The copper stems of our vacuum interrupters go through a brazing furnace, which leaves them soft. Each needs an M12 thread in its outer end that can still be tightened to 35 N m, or 14.6 kN. Please design an insert for it.

The same insert serves two stems. Measured from the stem's end face, a stud reaches 20 mm into the moving one, and a screw reaches 24.6 mm into the fixed one.

The moving stem is the tighter case. It is 27.9 mm across, with a keyway 6 mm wide whose floor lies 11 mm from the axis. Its last 9 mm are a cone, which narrows to 17.5 mm at the end face and hands the current over to the flexible link. It carries 1250 A, and its copper may be loaded with 3.5 A/mm² at most. Count on none of that current passing through the insert.

Each breaker has three stems of either kind, so the yearly number is 12,000.

The thread has to stay strong after a heat that softens copper, so it is cut in stainless steel, and the bush is brazed into the stem in the same furnace run. It is turned and tapped from bar.

Every millimetre of diameter costs copper. At 14.95 mm, in a 15 mm hole, the moving stem keeps 611 − 177 − 17 = about 418 mm² above its cone, or 3.0 A/mm². Down the cone the copper thins to (17.5 − 15) / 2 = 1.25 mm round the hole, but the current leaves on the way. The bush still has 1.5 mm of wall outside the M12 thread.

It is 26 mm long, which takes the longer screw's 24.6 mm with 1.4 mm to spare. The braze then has π × 15 × 26 = 1,225 mm², and the screw's 14.6 kN load it with 12 MPa in shear.

The thread runs right through and both ends are chamfered alike, so the bush can't be put in the wrong way round.

The part in build123d (millimetres):

```python
"""Stem bush. Brazing leaves the stems soft, so their threads are cut in this bush, which is brazed in with the same heat."""

import math
from build123d import *

RUN = 0.05
STEM_M = 12
STEM_BUSH_D = 15
STEM_BUSH_L = 26


def outline(*corners):
    """A face through corners (u, v) or (u, v, radius)."""
    spans = []
    for before, here, after in zip(corners[-1:] + corners[:-1], corners, corners[1:] + corners[:1]):
        point, radius = Vector(here[:2]), here[2] if len(here) > 2 else 0
        if not radius:
            spans.append((point,))
            continue
        back, ahead = (Vector(before[:2]) - point).normalized(), (Vector(after[:2]) - point).normalized()
        half = math.acos(back.dot(ahead)) / 2
        leg, rise = radius / math.tan(half), radius / math.sin(half) - radius
        spans.append((point + back * leg, point + (back + ahead).normalized() * rise, point + ahead * leg))
    edges = []
    for span, following in zip(spans, spans[1:] + spans[:1]):
        if len(span) == 3:
            edges.append(Edge.make_three_point_arc(*span))
        if (following[0] - span[-1]).length > 1e-6:
            edges.append(Edge.make_line(span[-1], following[0]))
    return upward(edges)


def upward(edges):
    face = Face(Wire(edges))
    return face if face.normal_at().Z > 0 else -face


def contour(*corners):
    """Half the section of a turned piece, corners (radius, height)."""
    return Plane.XZ * outline(*corners)


def steps(start, *lengths, bore=0, lead=0.5):
    """Half the section of a stepped shaft from height start: (diameter, up to height), with chamfered ends."""
    corners, low = [], start
    for d, high in lengths:
        corners += [(d / 2, low), (d / 2, high)]
        low = high
    (r0, z0), (r1, z1) = corners[0], corners[-1]
    if lead:
        corners = [(r0 - lead, z0), (r0, z0 + lead), *corners[1:-1], (r1, z1 - lead), (r1 - lead, z1)]
    return contour((bore / 2, z0), *corners, (bore / 2, z1))


with BuildPart() as bush:
    revolve(steps(0, (STEM_BUSH_D - RUN, STEM_BUSH_L), bore=STEM_M, lead=0.3))

result = bush.part
```
